Inside the battery door of a small drone, something must press the cell and its connector into their seats so that they do not rattle or fly about in a crash. Pouch cells vary in thickness and swell with age.

Take the door's flat inner face as datum, with y from the middle of the cell. The cell, 20 × 38 mm, lies 1.4 mm above it. Behind, centred at y 24, lies a connector pair, 10.5 mm long across the door and 6.2 mm wide, at the same height. Ribs on the door leave a space 20.4 mm wide, closed at y 27.6. The door's front edge is at y −21.4.

The cell weighs 11 g and the toy falls 1 m. The part stays on the door when it is opened, which happens at every charge. 100,000 a year.

Only something soft can press on a pouch cell that changes its thickness. I use self-adhesive foam, die cut from 2 mm sheet and stuck to the door.

In the 1.4 mm gap it is squeezed by 0.6 mm, or 30%. That presses cell and connector home and leaves room for the cell to swell.

One strip serves both. It is 42 mm long and lies from y −15 to 27, so it reaches under most of the cell's length and nearly the full width of the connector, and stops short of the rib at 27.6. Its 12 mm width covers the connector's 10.5 mm length and stays clear of the side ribs. The corners are rounded by 1 mm, which makes them less likely to peel when the door is handled.

The part in CadQuery (millimetres):

```python
"""Battery foam, drawn free. z = 0 is the face stuck to the door; the origin lies at y 6 from the middle of the cell."""

import cadquery as cq

FOAM_R = 1
CUSHION = (12, 42, 2)

result = (
    cq.Workplane("XY")
    .box(*CUSHION, centered=(True, True, False))
    .edges("|Z")
    .fillet(FOAM_R)
)
```
